This part is the steering head's bearing housing on a small unsprung motorbike. It is welded to the frame, and the fork turns in it.

- Two bought bronze bushes press in, one at each end. Each has a body 22.04 mm in diameter and 13 mm long under a flange of 28 × 3 mm. They run on a 15.96 mm steering screw.
- The fork's two ears have their inner faces 157 mm apart. Flanges and housing together must leave 1 mm of end play.
- A box section, 30 mm wide and 148 mm tall, is set against its rear and welded along its height.
- In front, a fork plate swings 18.7 mm from the steering axis.
- Worst load: 3.6 kN sideways at the lower bush and 2.4 kN the opposite way at the upper one.
- The bushes must be in line after welding. Outdoor use; 1,000 a year.

The end play fixes the length: 157 less two 3 mm flanges less 1 mm leaves 150 mm. I make the outside 28 mm, the same as the flanges, so they are backed right to their rims. That also leaves 4.7 mm to the swinging plate.

S235 tube suits, as it welds easily and only needs sawing to length. The bore is 21.6 mm, which leaves a wall of 3.2 mm. Welding a box along one side pulls a tube out of true, so the bush seats are reamed afterwards, in line, to 22 mm. The bushes are then 0.04 mm tight. The smaller bore gives the reamer 0.2 mm a side to clean up.

Each seat is 16 mm deep for a 13 mm body, so the bush goes home on its flange and not on the step. Under the seats 3 mm of wall remains. The outside is powder-coated, with the seats masked.

The model, in FreeCAD:

```python
"""Pivot tube."""

import FreeCAD as App
import Part
from FreeCAD import Vector

PIVOT_D = 28
PIVOT_BORE = 21.6
HEAD_H = 150
BUSH_D = 22
BUSH_L = 16


def ring(outside, bore, length):
    return Part.makeCylinder(outside / 2, length).cut(Part.makeCylinder(bore / 2, length))


bottom_seat = Part.makeCylinder(BUSH_D / 2, BUSH_L)
top_seat = Part.makeCylinder(BUSH_D / 2, BUSH_L, Vector(0, 0, HEAD_H - BUSH_L))

tube = ring(PIVOT_D, PIVOT_BORE, HEAD_H).cut(top_seat).cut(bottom_seat)

result = tube
Part.show(result)
```
